- Job: trailing end stop for a robot's vertical axis, which must stop 187° either way. A dog on the turning column pushes this part along until it meets a buffer.
- Datum: the vertical axis; heights from the groove floor in the base.
- Groove: radius 225.6 to 264.4, 7 deep, 110° long.
- Dog tooth: radius 191 to 216.4, 44 wide, its lower end at height 11.
- Buffers: two blocks 100 long, their middles at radius 252 and 70.7° either side of the groove's middle.
- Two fixed shoulder screws at radius 275, 16° either side: shoulders Ø16, heads Ø24 with their undersides at height 26.5.
- Load: the axis drive's peak, 6,400 N m, and the blow of the robot at full speed. Stretched out and loaded it has about 600 kg m² with its drive, and at 128° a second it brings 1,500 J.
- Greased, inside a closed base. 1,200 a year.

The dog turns almost all the way round before it touches, so the part needs a finger that reaches in to the tooth and an arc that reaches out to the buffers. With a finger of 12° the dog touches at 167.8°, which leaves 19.2° of slide travel to reach 187°.

I cut the outline by plasma from 25.4 mm S355 plate and mill a tongue under it, 38 wide and 10 high. It has 0.4 of play on each side in the groove. That leaves 0.6 between the outer edge and the screws' shoulders, less than plasma can promise in plate this thick, so I leave 2 of stock on that edge and mill it to radius 266 in the tongue's clamping. The top stays 1.1 under the screw heads, which keep the slide from lifting. Both ends are flat and lie square on the buffers.

The tooth's sides are parallel and the finger's run towards the axis, so the tooth presses on the finger's tip, at radius 199, with 6,400 / 0.199 = 32 kN. The finger's root is 47 wide and 15.4 thick, and 25 from that force, so it bends with about 142 MPa. A 6 mm radius eases each corner there.

The blow is harder than the drive. A buffer squeezed by about half its length takes up 1,500 J with 2 × 1,500 / 0.05 = 60 kN. At radius 252 that is 15 kN m, and the finger bends with about 335 MPa. S355 of this thickness yields at 345, so there is next to no margin, and a slide that has taken such a blow must be replaced.

The part in FreeCAD (millimetres):

```python
"""A1 stop slide."""

from math import asin, cos, degrees, radians, sin, tan

import FreeCAD as App
import Part
from FreeCAD import Vector


def polar(radius, angle):
    return Vector(radius * cos(radians(angle)), radius * sin(radians(angle)), 0)


def mirrored(point):
    """The point on the other side of the X axis."""
    return Vector(point.x, -point.y, point.z)


A1_BUFFER_LENGTH = 100
SLIDE_R, SLIDE_THICK, SLIDE_HALF, SLIDE_FINGER = (224, 266), 25.4, 51.5, (199, 6)  # the finger's radius and half angle
TONGUE_R, TONGUE_HIGH = (226, 264), 10  # milled under the slide
FINGER_FILLET, FINGER_RUN_OUT = 6, 3  # at the finger's root: radius, and the angle after which the slide's arc begins
TRACK_R = (214, 300)


def stop_end(r, half, length):
    """The angle at which a stop ends, if it lies flat on a buffer whose middle stands at `half`."""
    return half - degrees(asin(length / 2 / r))


SLIDE_ENDS = [stop_end(r, SLIDE_HALF, A1_BUFFER_LENGTH) for r in SLIDE_R]
FINGER_ROOT = polar(SLIDE_R[0] / cos(radians(FINGER_RUN_OUT)), SLIDE_FINGER[1])

# The outline's points above the X axis, from the outer arc to the finger's tip
outer_end = polar(SLIDE_R[1], SLIDE_ENDS[1])
inner_end = polar(SLIDE_R[0], SLIDE_ENDS[0])
arc_start = SLIDE_FINGER[1] + FINGER_RUN_OUT
inner_middle = polar(SLIDE_R[0], (SLIDE_ENDS[0] + arc_start) / 2)
run_out = polar(SLIDE_R[0], arc_start)
tip = polar(*SLIDE_FINGER)

# Fillet at the finger's root
back = (run_out - FINGER_ROOT).normalize()
ahead = (tip - FINGER_ROOT).normalize()
half = back.getAngle(ahead) / 2
reach = FINGER_FILLET / tan(half)
fillet_start = FINGER_ROOT + back * reach
fillet_middle = FINGER_ROOT + (back + ahead).normalize() * (FINGER_FILLET / sin(half) - FINGER_FILLET)
fillet_end = FINGER_ROOT + ahead * reach

outline = Part.Wire([edge.toShape() for edge in (
    Part.Arc(mirrored(outer_end), Vector(SLIDE_R[1], 0, 0), outer_end),
    Part.LineSegment(outer_end, inner_end),
    Part.Arc(inner_end, inner_middle, run_out),
    Part.LineSegment(run_out, fillet_start),
    Part.Arc(fillet_start, fillet_middle, fillet_end),
    Part.LineSegment(fillet_end, tip),
    Part.LineSegment(tip, mirrored(tip)),
    Part.LineSegment(mirrored(tip), mirrored(fillet_end)),
    Part.Arc(mirrored(fillet_end), mirrored(fillet_middle), mirrored(fillet_start)),
    Part.LineSegment(mirrored(fillet_start), mirrored(run_out)),
    Part.Arc(mirrored(run_out), mirrored(inner_middle), mirrored(inner_end)),
    Part.LineSegment(mirrored(inner_end), mirrored(outer_end)),
)])
slide = Part.Face(outline).extrude(Vector(0, 0, SLIDE_THICK))

# Tongue
inside = Part.makeCylinder(TONGUE_R[0], TONGUE_HIGH)
outside = Part.makeCylinder(TRACK_R[1], TONGUE_HIGH).cut(Part.makeCylinder(TONGUE_R[1], TONGUE_HIGH))
slide = slide.cut(inside).cut(outside).removeSplitter()

result = slide
Part.show(result)
```
